- Light cover for the corner lamps of a mobile robot, one at each corner of the base.
- Datum: the corner's upright axis. The cover's outer face has a radius of 70 mm about it and runs on into two straight walls at a right angle; the cover is 3 mm thick.
- Window in the cover: at least 14.6 mm high. Seen along the corner's diagonal it is at least 159 mm wide at the top and 138.6 at the foot.
- An amber LED strip, 10 mm high, stands behind it on the chassis, with its face at radius 62.
- The lens goes in from inside, along the diagonal, and stays with the cover when that comes off.
- It must spread the light and lie flush outside.
- Indoors, light knocks. 160 a year.

The corners share one curve, and the window is alike on both sides of the diagonal, so one lens serves every corner. At 160 a year I print it in translucent PETG, solid, so that there is no infill pattern to show when the strip is lit.

The visible part is 3 mm thick, like the cover, and ends flush at radius 70. It is 14 mm high, which leaves 0.3 mm above and below. Its ends are cut parallel to the diagonal, because that is the way it slides into the window.

Behind it stands a 2 mm flange, 22 mm high, so 3.7 mm laps the cover above and below for the glue. The flange also stops the lens at the right depth. Its inner face is at radius 65, 3 mm clear of the LED strip, so the cover comes off without touching the lamp.

The model, in CadQuery:

```python
"""Lamp lens."""

import cadquery as cq

BASE_R = 70
WALL = 3
LAMP_H = 14
LAMP_TOP_HALF = 79
LAMP_LOW_HALF = 69


def lamp_outline():
    """A corner lamp as seen along the corner's diagonal, which is the way that its lens goes in."""
    h = LAMP_H / 2
    points = [(-LAMP_TOP_HALF, h), (-LAMP_LOW_HALF, -h), (LAMP_LOW_HALF, -h), (LAMP_TOP_HALF, h)]
    diagonal = cq.Plane(origin=(0, 0, 0), xDir=(-1, 1, 0), normal=(1, 1, 0))
    return cq.Workplane(diagonal).workplane(offset=10).polyline(points).close()


def corner_band(outer, inner, height, run):
    """A strip round a base corner, about the corner's centre, running on along both walls."""
    return (
        cq.Workplane("XY")
        .workplane(offset=-height / 2)
        .moveTo(outer, -run)
        .lineTo(outer, 0)
        .tangentArcPoint((0, outer), relative=False)
        .lineTo(-run, outer)
        .lineTo(-run, inner)
        .lineTo(0, inner)
        .tangentArcPoint((inner, 0), relative=False)
        .lineTo(inner, -run)
        .close()
        .extrude(height)
    )


result = (
    corner_band(BASE_R, BASE_R - WALL, 2 * LAMP_H, 60)
    .intersect(lamp_outline().extrude(BASE_R))
    .union(corner_band(BASE_R - WALL, BASE_R - WALL - 2, LAMP_H + 8, 50))  # bonding flange
)
```
